Needed: 30 a year of a plate that carries the outer half of a shuttle's track, next to a press. The press bed carries the inner half.

Datum: the bed's edge is y = 0, outward positive; x from the track's middle; mm.

- Its top must line up with the bed's top. Bed and plate must not touch, so that each can be levelled alone.
- Two guide rails, 23 wide, at x ±176, end at y 600: M6 screws at y 100, 220, 340, 460 and 580.
- Air cylinder: M6 at (±18, 495).
- Supports at (±150, 60) and (±150, 540): faces 20 below the track plane, each with a 1 mm peel shim and an M6 button-head screw from above. The shuttle's guide blocks pass over these heads, 5.5 above the track plane.
- The loaded shuttle weighs about 41 kg. No press force comes here.
- Width at most 440; our mill takes 800 × 500.

With 20 mm between support and track plane and 1 mm of shim, the plate is 19 mm thick. It is S235, 420 × 600 mm, milled so the rails lie on one flat face.

Stiffness is the thing to check. With the shuttle midway between supports 480 mm apart, the plate sags 410 × 480³ / (48 × 210,000 × 240,000) = 0.02 mm, before counting the rails' own help. Ordinary mild steel is enough.

It starts 1 mm from the bed, so peeling a shim on one side never pushes the other. It ends at 601, just past the rails.

The 420 width leaves 22 mm beyond each rail's side. Twelve M6 threads go right through, which is easier to tap and keep clean than blind holes. Four 6.6 mm clearance holes take the support screws from above. Their button heads stand 3.3 mm high and clear the guide blocks by 2.2 mm; a cap head, 6 mm high, would be struck.

The part in OpenSCAD (millimetres):

```openscad
// Shuttle deck. Here y = 0 is the press's middle, 200 inside the bed's edge; the top face is z = 0.

$fn = 96;
eps = 0.01;

CLEAR_6 = 6.6;
TUBE = 60;
PRESS_Y = 330;
BED = [570, 400, 79];
RUNNER_SPAN = 300;
DECK = [420, 600, BED[2] - TUBE];
DECK_SCREWS = [260, 740];
TRANSFER_Y = 955;
RAIL_PITCH = 60;
SHUTTLE = TRANSFER_Y - PRESS_Y;
RAIL_X = 176;
RAIL_Y = [-200, 800];
RODLESS_Y = [-80, SHUTTLE + 80];

// Every so many of a rail's holes, and the last.
function rail_screws(length, every) =
    let (last = floor((length - 40) / RAIL_PITCH))
    [for (k = concat([for (i = [0 : every : last - 1]) i], [last]))
        length / 2 + (k - last / 2) * RAIL_PITCH];

// Where the rails and the rodless cylinder are screwed down.
function shuttle_holes() = concat(
    [for (d = [-1, 1], y = rail_screws(RAIL_Y[1] - RAIL_Y[0], 2)) [d * RAIL_X, RAIL_Y[0] + y]],
    [for (y = [RODLESS_Y[0] + 10, RODLESS_Y[1] - 10], d = [-1, 1]) [d * 18, y]]
);

module bore(diameter, start, end, at) {
    for (p = at)
        translate([p[0], p[1], start - eps])
            cylinder(d = diameter, h = end - start + 2 * eps);
}

// A rounded rectangle, extruded.
module slab(width, height, radius, start, end) {
    translate([0, 0, start])
        linear_extrude(end - start)
            offset(r = radius)
                square([width - 2 * radius, height - 2 * radius], center = true);
}

difference() {
    translate([0, BED[1] / 2 + DECK[1] / 2 + 1, 0])
        slab(DECK[0], DECK[1], 6, -DECK[2], 0);
    bore(6, -DECK[2], 0, [for (p = shuttle_holes()) if (p[1] > BED[1] / 2) p]);
    bore(CLEAR_6, -DECK[2], 0, [for (d = [-1, 1], y = DECK_SCREWS) [d * RUNNER_SPAN / 2, y]]);
}
```
